- In a battery's control box, two battery terminals stay live at up to 934 V after the breaker is off. Cover them from above, and part plus from minus as far as the rear bolts of the two main fuses.
- Datum: x midway between the poles, y from the front panel's back, z from the box's underside.
- Terminal lugs: x ±27, 14 wide, y 14 to 35; bolt heads reach z 60.5.
- Fuses: 37 across, on x ±27, tops at z 74, rear bolts at y 215.
- Steel deck at z 16, from y 88 back.
- A plastic-coated busbar rises behind the plus lug from y 40.5. Two minus leads, 9 thick, cross above the middle at about y 53 and y 81, undersides at z 111.5. The lid is at z 148.8.
- It goes in last, over finished wiring. A fitter must still reach the terminal bolts later.
- It must insulate and not feed a flame. 3,000 a year.

There is only 17 mm between the fuses, so the barrier must be thin, and it must bend out of the way for service. A 0.5 mm film of V0 polycarbonate does both. At 3,000 a year it is laser cut and folded hot.

The barrier is a trough 12 mm wide, which leaves 2.5 mm to each fuse. Two walls stand more steadily than one, and the floor between them gives an area to stick to the deck with adhesive. The walls reach z 80, above the fuses' tops, and run from y 17 back to y 215.

At the front a hood of the same film straddles the trough's walls and turns outward at z 65 as two roofs, 4.5 mm over the bolt heads. They span y 17 to 38, short of the rising busbar; the lugs' first 3 mm stay open. Their outer edges at x ±45 turn down 25 mm as skirts. Each roof can be bent up to reach its bolt.

The hood is a film of its own because the two minus leads cross above the trough: in one piece, the shroud could go in only with one end of each lead unbolted. The trough goes in first, nose down from behind the leads, and slides forward under them. It is 64 mm high, and the leads leave 95.5 mm over the deck. A thin feed wire behind the fuses' rear bolts is pressed back a little as the trough's end comes down. Once the trough is stuck to the deck, the hood is lowered onto its walls ahead of the leads, and adhesive holds it on 13 by 21 mm a side. The program draws the two films stuck together.

The part in build123d (millimetres):

```python
"""Pole shroud. Film trough, stuck to the deck, that parts plus from minus as far as the fuses' rear bolts. A hood of the same film, drawn stuck on, roofs the battery sockets' lugs,
which the battery keeps live with the breaker off; its two flaps are bent up to reach the bolts."""

from build123d import *

LINER_T = 0.5
FILM_R = 1
FUSE_PITCH = 100
DECK_Z = 16
SHROUD_W, SHROUD_FOOT, SHROUD_TOP, SHROUD_ROOF, SHROUD_SKIRT, SHROUD_Y = 90, 12, 80, 65, 25, (17, 38)
FUSE_Y = 115
FUSE_END_Y = FUSE_Y + FUSE_PITCH


def front(y):
    """The plane at y that faces the viewer; its axes are x and z."""
    return Plane.XZ.offset(-y)


def folded(points, t, r=None):
    """The section of a sheet: one face follows the points, the metal lies to their left, bends have the inside radius r."""
    path = [Vector(*p) for p in points]
    ways = [(b - a).normalized() for a, b in zip(path, path[1:])]
    lefts = [Vector(-w.Y, w.X) for w in ways]
    other = [p + (a + b) * (t / (1 + a.dot(b))) for p, a, b in zip(path, [lefts[0], *lefts], [*lefts, lefts[-1]])]
    with BuildSketch() as section:
        Polygon(*path, *other[::-1], align=None)
        for k in range(1, len(path) - 1):
            outside, inside = (path[k], other[k]) if ways[k - 1].cross(ways[k]).Z > 0 else (other[k], path[k])
            fillet(section.vertices().sort_by_distance(inside)[0], r or t)
            fillet(section.vertices().sort_by_distance(outside)[0], (r or t) + t)
    return section.sketch


(near, far), roof, foot = SHROUD_Y, SHROUD_W / 2, SHROUD_FOOT / 2
flap = [(foot, SHROUD_TOP + 2 * FILM_R), (foot, SHROUD_ROOF), (roof, SHROUD_ROOF), (roof, SHROUD_ROOF - SHROUD_SKIRT)]
with BuildPart() as piece:
    extrude(front(FUSE_END_Y) * folded([(-foot, SHROUD_TOP), (-foot, DECK_Z), (foot, DECK_Z), (foot, SHROUD_TOP)], LINER_T, FILM_R), FUSE_END_Y - near)
    # The hood straddles the trough's walls; it is lowered on once the trough lies under the leads
    extrude(front(far) * folded([*((-x, z) for x, z in flap[::-1]), *flap], LINER_T, FILM_R), far - near)

result = piece.part
```
